A slit metal sleeve, 67.5 mm outside, has to be drawn tight onto the drone arm's tube inside it, and this part is the half of the clamp on the lever's side. Take the tube's axis as datum, with y toward the hand lever and z up. The clamp's other half ends at y = −0.75 and has 5.5 mm holes at z = ±44.5. The shut lever must come to rest with its inner face at y = 52, anywhere between z = 2 and 37, pressing with up to 260 N. A reed switch, 24 mm high, 11 wide and 6 thick, with an M3 hole 4 mm below its middle, has to sit within 4 mm of the lever's magnet, whose face is then at y = 49 and z = 12. Outdoor use, 800 a year.

Three jobs share one piece: clamp, lever stop and switch seat. All are outlines in the same plane, so the part is milled from flat 6061-T6 bar, 19 mm thick along the tube, then tapped and anodised.

The half ring is 75 mm outside and starts at y = 0.75. That leaves 1.5 mm to the other half, so the screws always pull on the sleeve. The ears are 7.25 mm thick and tapped M5 right through at z = ±44.5.

A horn 7 mm high reaches out to y = 52, where the lever presses straight along it. Below the horn is a pad at y = 41. The switch on it ends at y = 47, 2 mm from the magnet. Its M3 thread lies at z = 2, which centres the switch at z = 6. The inner corners are rounded to 3.3 mm.

The model, in OpenSCAD:

```openscad
// Lock collar.

$fn = 192;
eps = 0.01;

SIDES = [1, -1];
SLEEVE_D = 67.5;
LEVER_BACK = 52;
COLLAR_W = 19;
COLLAR_D = 75;
COLLAR_GAP = 0.75;
COLLAR_EAR = [8, 53];
COLLAR_BOLT_Z = 44.5;
COLLAR_FILLET = 3.3;
COLLAR_PAD = [41, -8];   // for the lock switch
COLLAR_HORN = [22, 29];  // for the lever's stop
SENSOR_Z = 6;
EAR_ROUNDING = 3;

// Directions of drilling, as rotations of +z
LEFT = [-90, 0, 0];
RIGHT = [90, 0, 0];

// A through hole, open at both ends
module tapped(d, at, way, deep) {
    translate(at)
        rotate(way)
            translate([0, 0, -eps])
                cylinder(d = d, h = deep + 2 * eps);
}

module collar_taps() {
    for (side = SIDES)
        tapped(5, [0, COLLAR_GAP, side * COLLAR_BOLT_Z], LEFT, COLLAR_EAR[0] - COLLAR_GAP);
}

module sensor_screw() {
    tapped(3, [0, COLLAR_PAD[0], SENSOR_Z - 4], RIGHT, COLLAR_PAD[0] - SLEEVE_D / 2 + 0.5);
}

module horn() {
    pad = COLLAR_PAD[0];
    low = COLLAR_PAD[1];
    under = COLLAR_HORN[0];
    over = COLLAR_HORN[1];
    polygon([
        [0, low], [pad, low], [pad, under],
        [LEVER_BACK, under], [LEVER_BACK, over], [0, over]
    ]);
}

module collar_section() {
    difference() {
        // Inner corners are filleted, outer ones stay as drawn
        offset(r = -COLLAR_FILLET)
            offset(delta = COLLAR_FILLET)
                union() {
                    circle(d = COLLAR_D);
                    offset(r = EAR_ROUNDING)
                        square(2 * [COLLAR_EAR[0] - EAR_ROUNDING, COLLAR_EAR[1] - EAR_ROUNDING], center = true);
                    horn();
                }
        circle(d = SLEEVE_D);
        // Only the half beyond the gap remains
        translate([COLLAR_GAP - COLLAR_D, -COLLAR_D])
            square([COLLAR_D, 2 * COLLAR_D]);
    }
}

difference() {
    rotate([90, 0, 90])
        linear_extrude(height = COLLAR_W, center = true)
            collar_section();
    collar_taps();
    sensor_screw();
}
```
